Front half of a tabletop robot's body cover. Datum: middle of the chest's lower edge. The chest is flat and leans back 9.5°; x across, v up it, d behind its face, in mm.

- Outside: upright oval cone, axis 96 behind the datum; half axes 139 × 135 at 39 below it, 103 × 97 at 211 above. A ledge falls forward at 25° from the datum.
- The rear half joins at the axis; arm pockets 205 high interrupt that joint.
- Base: the lower edge reaches 5 into its opening, half axes 140 × 136.6. Its seam lies 47 below the datum at the axis, and curves down to 74 below at 135 ahead of the axis.
- Shoulder cover: rests on the upper edge, an arc through 211.5, 230 and 237 above the datum at 26, 62 and 96 behind it. The flat chest runs on up to v 230.
- Flush screen panel 144 × 191 × 2, centred at v 99; behind it a display 100 × 165, front at d 5.5, whose glass, 90.4 × 157.4, stands ahead through the wall to d 2.2.
- Screw seats (x; v; d): frame ±67; 35, 170; 24. Display bracket ±57; 49, 149; 13.5. Microphone boards ±21.25, ±67.25; 210.5; 8.5. Camera ±12.5; 212.5; 10. Shoulder cover ±83; 220; 24.
- Ports: microphones 10 across, x ±29.5, ±59, v 210.5; camera 18, v 212.5.
- Encloses a lithium battery. 3,000 yearly.

Almost everything this cover holds is placed square to the chest, so that is the direction in which it leaves its mould. Recess, ports and bosses then need no slides. It is injection moulded in ABS V0, because it is part of the battery's fire enclosure, with a 2.5 mm wall.

The panel lies in a recess 2 mm deep with 0.2 mm of play all round. Behind it the wall steps back and keeps its 2.5 mm. A fence 3 mm high locates the display, with 0.3 mm at each side.

Bosses 6.2 mm across reach back to the frame and the bracket; 4.8 mm ones carry the microphone boards and the camera. The four frame bosses are 19.5 mm long, so each is braced by a rib. Two more at the top corners take the shoulder cover's screws.

Above and below the arm pockets the edge forms the inner leaf of a 2.5 mm lap joint, which keeps the two halves flush. A flat on the lower edge takes the gate.

The part in CadQuery (millimetres):

```python
"""Torso front. Built on the chest's plane, whose normal is the mould's pull.

The torso is first drawn upright, y back from its axis and z up from the table; the brief's datum lies there at y -96, z 149.
In the finished part the datum is the origin, y is v and z is -d.
"""

import math
import cadquery as cq

WALL = 2.5  # of the large shells
RIB = 1.4
GAP = 0.2  # play round the screen panel
DRAFT = 1.0
LAP = 2.5  # length of the lap joints
BOSS_D = 6.2
PILOT_D = 2.3
SMALL_BOSS_D = 4.8
SMALL_PILOT_D = 1.7
SEAM_Z, SEAM_DIP, SEAM_REACH = 102, 27, 135  # the seam falls by SEAM_DIP at SEAM_REACH from the middle
TORSO_ROWS = [(60, 139.6, 136), (110, 139, 135), (160, 134, 130), (210, 126.5, 122), (260, 118, 113), (310, 110, 104), (360, 103, 97), (410, 98, 92)]  # z, half axes
LEAN = 9.5
LEDGE_Y, LEDGE_Z, LEDGE_FALL = -96, 149, 25
CREST_R, SCOOP_R = 4, 6  # where the flats meet the cone, and where the ledge meets the chest
FRONT_GATE_V = -83
SKIRT = 5  # how far the torso's front reaches down into the base
CHEST = cq.Plane(origin=(0, LEDGE_Y, LEDGE_Z), xDir=(1, 0, 0), normal=(0, -math.cos(math.radians(LEAN)), math.sin(math.radians(LEAN))))
SCREEN_V = 99
PANEL_W, PANEL_H, PANEL_T = 144, 191, 2
WINDOW_W, WINDOW_H = 90, 157
DISPLAY_W = 100
DISPLAY_H = 165
BRACKET_DEPTH = 13.5
BRACKET_SCREWS = [(x, v) for x in (-57, 57) for v in (-50, 50)]
MIC_V = 210.5
MIC_PITCH = 29.5
MIC_SPIGOT_D = 10
MIC_X = [k * MIC_PITCH for k in (-2, -1, 1, 2)]
MIC_BOARD_X = [-1.5 * MIC_PITCH, 1.5 * MIC_PITCH]
MIC_BOARD_DEPTH = 8.5
MIC_SCREW_X = 23
CAMERA_V = 212.5
CAMERA_SPIGOT_D = 18
CAMERA_DEPTH, CAMERA_SCREW_X = 10, 12.5
DECK_SEAM = [(-70, 360.5), (-34, 379), (0, 386), (80, 387.5)]  # y, z; it rises to the rear, so that the back cover slides under it
TONGUE = [(80, 220.5), (68.5, 230)]  # the chest's top corners
DECK_SCREW_X, DECK_SCREW_V, DECK_SCREW_DEPTH, DECK_PILOT_L = 83, 220, 24, 17  # two screws hold the deck's front lugs on the chest
POCKET_TOP, POCKET_BOTTOM = 344, 138.5
POCKET_VEE = 13.5  # its lower end is slightly pointed, so that the torso draws from its mould
POCKET_SHOULDER, POCKET_HIP = (24, 322), (45, 175)  # y and z at the ends of its straight sides
POCKET_X = 116.3
FRAME_DEPTH = 24
FLANGE_HOLE_X = 67
FRONT_SCREW_V = (35, 170)


def tan(degrees):
    return math.tan(math.radians(degrees))


def side_view(reach=200):
    """A workplane for side views (y, z), to be drawn out along x by twice the reach."""
    return cq.Workplane("YZ", origin=(-reach, 0, 0))


def post(x, y, tip, root, d, draft=0.6):
    """A drafted boss or core pin along z, d across at its tip."""
    long = abs(root - tip)
    return cq.Solid.makeCone(d / 2, d / 2 + long * tan(draft), long, cq.Vector(x, y, tip), cq.Vector(0, 0, root - tip))


def web(x, y, length, tip, root, thick=RIB, draft=0.6):
    """A drafted rib along y, standing along z."""
    grow = 2 * abs(root - tip) * tan(draft)
    return (
        cq.Workplane("XY", origin=(x, y, tip))
        .rect(thick - 0.3, length)
        .workplane(offset=root - tip)
        .rect(thick - 0.3 + grow, length + grow)
        .loft(ruled=True)
    )


def saddle(y):
    return SEAM_Z - SEAM_DIP * (y / SEAM_REACH) ** 2


def torso_cone(inset=0):
    turns = [math.radians(90 + 15 * k) for k in range(24)]
    wires = []
    for z, a, b in TORSO_ROWS:
        points = [cq.Vector((a - inset) * math.cos(t), (b - inset) * math.sin(t), z) for t in turns]
        wires.append(cq.Wire.assembleEdges([cq.Edge.makeSpline(points, periodic=True, parameters=list(range(25)))]))
    return cq.Workplane(obj=cq.Solid.makeLoft(wires))


def torso_body(inset=0):
    """The torso as one solid, or with inset its room."""
    chest = lambda z: LEDGE_Y + (z - LEDGE_Z) * tan(LEAN)
    side = side_view().polyline([
        (-160, 40),
        (-chest(40), 40),
        (-chest(430), 430),
        (chest(430), 430),
        (LEDGE_Y, LEDGE_Z),
        (-160, LEDGE_Z - (160 + LEDGE_Y) * tan(LEDGE_FALL)),
    ]).close()
    if inset:
        side = side.offset2D(-inset, "intersection")
    side = (
        side.extrude(400)
        .edges(cq.selectors.NearestToPointSelector((0, LEDGE_Y, LEDGE_Z)))
        .fillet(SCOOP_R + inset)
    )
    body = torso_cone(inset).intersect(side)
    if inset:
        return body
    return body.edges().filter(lambda e: e.BoundingBox().zlen > 5 and e.BoundingBox().xlen > 5).fillet(CREST_R)


def under_saddle(rise, reach=220):
    """All that lies below the saddle, raised by rise."""
    return (
        side_view()
        .spline([(y, saddle(y) + rise) for y in (-reach, 0, reach)])
        .lineTo(reach, -50)
        .lineTo(-reach, -50)
        .close()
        .extrude(400)
    )


def under_deck():
    """All that lies below the seam between torso and deck, with the chest's tongue."""
    first, middle, side, last = DECK_SEAM
    below = (
        side_view()
        .moveTo(*first)
        .threePointArc(middle, side)
        .lineTo(*last)
        .lineTo(160, last[1])
        .lineTo(160, 20)
        .lineTo(-160, 20)
        .lineTo(-160, first[1])
        .close()
        .extrude(400)
    )
    (x0, v0), (x1, v1) = TONGUE
    tongue = (
        cq.Workplane(CHEST)
        .workplane(offset=-WALL - 0.1)
        .polyline([(-x0, v0 - 8), (x0, v0 - 8), (x0, v0), (x1, v1), (-x1, v1), (-x0, v0)])
        .close()
        .extrude(10)
    )
    return below.union(tongue)


def half_space(y):
    """All that lies in front of y."""
    return cq.Workplane("XY").box(600, 300, 900, centered=False).translate((-300, y - 300, -300))


def pocket_form(start=70, end=170):
    """The pocket's outline along x, drafted to open outward."""
    (sy, sz), (hy, hz), wires = POCKET_SHOULDER, POCKET_HIP, []
    side = cq.Vector(hy - sy, hz - sz).normalized()
    mirrored = lambda points: [(-p.x, p.y) for p in reversed(points)]
    for x in (start, end):
        g = (x - POCKET_X) * tan(DRAFT)
        shoulder, hip = cq.Vector(sy + g, sz), cq.Vector(hy + g, hz)
        top, bottom = cq.Vector(0, POCKET_TOP + g), cq.Vector(0, POCKET_BOTTOM - g)
        upper = [top, top + cq.Vector(14 + g / 2, 0), shoulder - side * (14 + g / 2), shoulder]
        lower = [hip, hip + side * (25 + g / 2), bottom + cq.Vector(1, tan(POCKET_VEE)) * (30 + g / 2), bottom]
        wires.append(
            cq.Workplane("YZ", origin=(x, 0, 0))
            .bezier(upper)
            .lineTo(hip.x, hip.y)
            .bezier(lower)
            .bezier(mirrored(lower))
            .lineTo(-shoulder.x, shoulder.y)
            .bezier(mirrored(upper))
            .wire()
            .val()
        )
    return cq.Workplane(obj=cq.Solid.makeLoft(wires, True))


def torso_wall():
    """The whole wall between base and deck, with the openings for the arm pockets; it is split at the sides."""
    notch = pocket_form(85)
    return (
        torso_body()
        .cut(torso_body(WALL))
        .cut(under_saddle(-SKIRT))
        .cut(notch)
        .cut(notch.rotate((0, 0, 0), (0, 0, 1), 180))
        .intersect(under_deck())
    )


def front_side():
    """What belongs to the torso's front: all ahead of the middle, and above and below the pockets the inner leaf of the lap joint."""
    pockets = (
        cq.Workplane("XY")
        .box(400, 20, POCKET_TOP - POCKET_BOTTOM + 8, centered=(True, True, False))
        .translate((0, 0, POCKET_BOTTOM - 4))
    )
    leaf = torso_body(WALL / 2 + 0.08).intersect(half_space(LAP)).cut(pockets)
    return half_space(0).union(leaf)


DECK_LUG = CHEST.toWorldCoords((DECK_SCREW_X, DECK_SCREW_V, -DECK_SCREW_DEPTH))


def lug_face(z):
    """Where the deck's front lugs meet their bosses: y of a face that is upright but for its draft."""
    return DECK_LUG.y - (z - DECK_LUG.z) * tan(0.6)


floor = -PANEL_T - WALL
front = cq.Workplane(obj=CHEST.toLocalCoords(torso_wall().intersect(front_side()).val()))
front = front.cut(cq.Workplane("XZ", origin=(0, FRONT_GATE_V, 0)).rect(600, 600).extrude(200))

# Recess for the screen panel, and the window for the display
recess = (
    cq.Workplane("XY", origin=(0, SCREEN_V, -1))
    .placeSketch(cq.Sketch().rect(PANEL_W + 4.6, PANEL_H + 4.6).vertices().fillet(2))
    .extrude(floor + 1, taper=3)
)
fence = (  # fence that locates the display
    cq.Workplane("XY", origin=(0, SCREEN_V, floor))
    .rect(DISPLAY_W + 0.6 + 2 * RIB, DISPLAY_H + 0.6 + 2 * RIB)
    .rect(DISPLAY_W + 0.6, DISPLAY_H + 0.6)
    .extrude(-3)
)
screen = cq.Workplane("XY", origin=(0, SCREEN_V, -PANEL_T))
front = (
    front.union(recess)
    .union(fence)
    .cut(screen.box(PANEL_W + 2 * GAP, PANEL_H + 2 * GAP, 5, centered=(True, True, False), combine=False))
    .cut(screen.box(WINDOW_W + 1, WINDOW_H + 1, 10, combine=False))
)

# Bosses for frame, display bracket, microphone boards and camera
large = [(side * FLANGE_HOLE_X, v, -FRAME_DEPTH) for side in (-1, 1) for v in FRONT_SCREW_V] + [(x, SCREEN_V + v, -BRACKET_DEPTH) for x, v in BRACKET_SCREWS]
small = [(x + side * MIC_SCREW_X, MIC_V, -MIC_BOARD_DEPTH) for x in MIC_BOARD_X for side in (-1, 1)] + [(side * CAMERA_SCREW_X, CAMERA_V, -CAMERA_DEPTH) for side in (-1, 1)]
for x, v, end in large:
    front = front.union(post(x, v, end, floor + 0.5, BOSS_D))
for x, v, end in small:
    front = front.union(post(x, v, end, -WALL + 0.5, SMALL_BOSS_D))
for x, v, end in large[:4]:
    front = front.union(web(x, v, 16, end + 8, floor + 0.5))
for x, v, end in large:
    front = front.cut(post(x, v, floor + 0.3, end - 1, PILOT_D - 0.15))
for x, v, end in small:
    front = front.cut(post(x, v, -WALL, end - 1, SMALL_PILOT_D - 0.05))

# Bosses for the deck's lugs
ahead = side_view().polyline([(-80, 340), (lug_face(340), 340), (lug_face(380), 380), (-80, 380)]).close().extrude(400)
bosses = cq.Workplane(obj=CHEST.toLocalCoords(torso_body(1).intersect(ahead).val()))
for side in (-1, 1):
    front = front.union(bosses.intersect(post(side * DECK_SCREW_X, DECK_SCREW_V, -DECK_SCREW_DEPTH - 1, 0, BOSS_D)))
for side in (-1, 1):
    front = front.cut(post(side * DECK_SCREW_X, DECK_SCREW_V, DECK_PILOT_L - DECK_SCREW_DEPTH, -DECK_SCREW_DEPTH - 2, PILOT_D - 0.1))

# Sensor ports
front = front.pushPoints([(x, MIC_V) for x in MIC_X]).hole(MIC_SPIGOT_D + 0.2, WALL)
front = front.pushPoints([(0, CAMERA_V)]).hole(CAMERA_SPIGOT_D + 0.2, WALL)

result = front
```
